The saddle carries a dispensing robot's work table along its rails, reaching round a fixed dust cover. 300 a year.

Datum: the guide blocks' top plane, at their centre.
- Four blocks, 27 wide, centred ±23 along and ±28 across; M3 threads, 15 along x 20 across.
- Deck 12 below.
- Cover: 118 wide, roof 14.5 to 16 above. Skirts end 2 above; ribs reach in to ±50.5 from 7.5 up.
- Table underside 17.5 above: M4 screws at ±27.5 along, ±67 across; 4 mm dowels at 0, ±67.
- Belt clamp: top face 6 above, 43 long, M4 threads ±16.5 along, 2 right. Its head, 18 long, rises 6.5 more, from 4.7 left to 13.3 right with its screws.
- Pulleys, 23 across, pass beneath, reaching 4.8 above.
- Sensor flag: M3, front end, 23 left, 3.5 above.

Load: 10 kg, up to 43 off centre across. 600 N bumpers: front 28 right, rear 28 left, 6.5 above.

The table sits above the cover and the blocks below it, so the load has to go round the skirts. I mill the saddle from one 6061 block, 90 long. A 13 mm plate lies on the guide blocks. At each side a floor 8.5 thick passes under the skirt with 1.5 clearance, and a 10 mm post rises to the table.

With the load 43 off centre, one post takes about 82 N, 18 from the floor's root. That is 1,480 N mm on a section of 90 x 8.5, or 1.4 MPa. The neck between the bay underneath and the skirt's slot is thinner, 7 on the right, and its middle is 21.5 from the post: 1,760 N mm on 90 x 7, or 2.5 MPa with the direct pull. The highest stress comes over the belt's tunnel, where the plate is 7 thick, and the window and the clamp's screw heads leave 52.6 of its 90. The right-hand blocks push up with 127 N, 26 from the line of those screws, and the post's 82 N acts 65 from it: 5,330 less 3,300 leaves 2,030 N mm on 52.6 x 7, or 4.7 MPa. That is under 2% of 6061-T6's yield.

The left wall of the bay underneath locates one rail's blocks; the right wall has 0.5 of play, so the two rails do not fight. The sixteen M3 heads sink 10 deep, clear of the cover. A tunnel 28 wide and 6 high clears belt and pulleys, and a window takes the clamp's head. The bumpers meet the middle of the plate's end.

The model, in FreeCAD:

```python
"""Saddle. x runs to the front, y to the right and z up; the guide blocks' top plane is at z = 22."""

import FreeCAD as App
import Part
from FreeCAD import Vector

UP = Vector(0, 0, 1)
RIGHT = Vector(1, 0, 0)


def pair(half, middle=0):
    return middle - half, middle + half


def seats(way, xs, ys, zs):
    """Places on a face that looks toward `way`, at every combination of the coordinates."""
    xs, ys, zs = (v if isinstance(v, (list, tuple)) else [v] for v in (xs, ys, zs))
    turn = App.Rotation(UP, way)
    return [App.Placement(Vector(x, y, z), turn) for x in xs for y in ys for z in zs]


G18 = 9.73  # G1/8, ISO 228
PITCH = {3: 0.5, 4: 0.7, 5: 0.8, 6: 1, 8: 1.25, G18: 0.907, 10: 1, 15: 1.5}
TAP_DRILL = {3: 2.5, 4: 3.3, 5: 4.2, 6: 5, 8: 6.8, G18: 8.8, 10: 9, 15: 13.5}
CLEARANCE = {3: 3.4, 4: 4.5, 5: 5.5, 6: 6.6, 8: 9}
COUNTERBORE = {3: 6.2, 4: 8.2, 5: 9.5}
DOWEL_L, DOWEL_PROUD = {3: 16, 4: 10, 6: 16}, {3: 3, 4: 4, 6: 5}
DOWEL_PRESS = -0.01
DOWEL_PILOT = 0.2
LONG_TRAVEL, SHORT_TRAVEL = 300, 100
SEAT = 15
DECK_SEAT = 9
RAIL_V = 28
BLOCK_U = 23
BLOCK_H = 13
BLOCK_W = 27
BLOCK_HOLES = (7.5, 10)
BLOCK_BAY = (-RAIL_V - BLOCK_W / 2, RAIL_V + BLOCK_W / 2 + 0.5)  # underneath; its first wall is the shoulder for one rail's blocks
CARRIAGE_L, CARRIAGE_Z, CARRIAGE_TOP = 90, SEAT + BLOCK_H, 35
CLAMP_BACK = -3
CLAMP_WINDOW = (21, 21, 3.5)
CLAMP_WINDOW_SEAT = App.Placement(Vector(0, CLAMP_BACK - 3 + CLAMP_WINDOW[1] / 2, CARRIAGE_TOP), App.Rotation())
CLAMP_SCREWS = seats(UP, pair(16.5), 2, CARRIAGE_Z)
FLAG_SCREW_V = -23
FLAG_SCREW_H = 3.5
SADDLE_W, SADDLE_POST, SADDLE_LOW, SADDLE_NECK, SADDLE_TOP = 144, 10, 14, 22.5, 39.5
SADDLE_BACK, SADDLE_TUNNEL = 98, 28
TABLE_SCREWS, TABLE_DOWELS = (seats(UP, xs, pair((SADDLE_W - SADDLE_POST) / 2), 0) for xs in (pair(27.5), 0))


def sunk(places, depth):
    return [p * App.Placement(Vector(0, 0, -depth), App.Rotation()) for p in places]


def within(frames, places):
    return [f * p for f in (frames if isinstance(frames, list) else [frames]) for p in places]


def drilled(places, d, depth):
    drill = Part.makeCylinder(d / 2, depth, Vector(0, 0, -depth))
    return [drill.transformed(p.toMatrix()) for p in places]


def tapped(places, size, depth, run_out=3):
    """Blind threads; the tap drill goes run_out pitches deeper."""
    return drilled(places, size, depth) + drilled(places, TAP_DRILL[size], depth + run_out * PITCH[size])


def counterbored(places, size, depth, sink):
    return drilled(places, CLEARANCE[size], depth) + drilled(places, COUNTERBORE[size], sink)


def reamed(places, d, depth):
    """Blind; the drill goes a little deeper."""
    return drilled(places, d, depth) + drilled(places, round(d) - DOWEL_PILOT, depth + 0.6)


def dowel_seats(places, d):
    return reamed(places, d + DOWEL_PRESS, DOWEL_L[d] - DOWEL_PROUD[d])


def pocket(places, size, depth):
    """Rounded rectangles (length, width, radius) sunk on their places."""
    length, width, radius = size
    block = Part.makeBox(length, width, depth, Vector(-length / 2, -width / 2, -depth))
    block = block.makeFillet(radius, [e for e in block.Edges if e.BoundBox.ZLength > depth / 2])
    return [block.transformed(p.toMatrix()) for p in places]


def home_end(travel):
    """No turn for the long travel, which leaves the flag at the front; half a turn for the short one."""
    return App.Placement(Vector(0, 0, 0), App.Rotation(UP, 180 * (travel == SHORT_TRAVEL)))


def block_screws(height):
    return within(seats(UP, pair(BLOCK_U), pair(RAIL_V), height), seats(UP, pair(BLOCK_HOLES[0]), pair(BLOCK_HOLES[1]), 0))


def flag_screw(travel, underside):
    return within(home_end(travel), seats(RIGHT, CARRIAGE_L / 2, FLAG_SCREW_V, underside + FLAG_SCREW_H))


def carriage_holes(travel, underside, top):
    return (
        counterbored(block_screws(top), 3, top - underside, top - underside - 3)
        + pocket([CLAMP_WINDOW_SEAT], CLAMP_WINDOW, CARRIAGE_TOP - underside)
        + counterbored(sunk(CLAMP_SCREWS, CARRIAGE_Z - CARRIAGE_TOP), 4, CARRIAGE_TOP - CARRIAGE_Z, 4.5)
        + tapped(flag_screw(travel, underside), 3, 6)
    )


under, half = DECK_SEAT + BLOCK_H, SADDLE_W / 2
post, back, tunnel = half - SADDLE_POST, SADDLE_BACK / 2, SADDLE_TUNNEL / 2
outline = [
    (-half, SADDLE_LOW),
    (BLOCK_BAY[0], SADDLE_LOW),
    (BLOCK_BAY[0], under),
    # room for the belt
    (-tunnel, under),
    (-tunnel, CARRIAGE_Z),
    (tunnel, CARRIAGE_Z),
    (tunnel, under),
    (BLOCK_BAY[1], under),
    (BLOCK_BAY[1], SADDLE_LOW),
    (half, SADDLE_LOW),
    (half, SADDLE_TOP),
    # the cover's skirts hang between the posts and the back
    (post, SADDLE_TOP),
    (post, SADDLE_NECK),
    (back, SADDLE_NECK),
    (back, CARRIAGE_TOP),
    (-back, CARRIAGE_TOP),
    (-back, SADDLE_NECK),
    (-post, SADDLE_NECK),
    (-post, SADDLE_TOP),
    (-half, SADDLE_TOP),
]
points = [Vector(-CARRIAGE_L / 2, y, z) for y, z in outline]
saddle = Part.Face(Part.makePolygon(points + points[:1])).extrude(Vector(CARRIAGE_L, 0, 0))
saddle = saddle.cut(carriage_holes(LONG_TRAVEL, under, CARRIAGE_TOP))
saddle = saddle.cut(tapped(sunk(TABLE_SCREWS, -SADDLE_TOP), 4, 12))
saddle = saddle.cut(dowel_seats(sunk(TABLE_DOWELS, -SADDLE_TOP), 4))

result = saddle.removeSplitter()
Part.show(result)
```
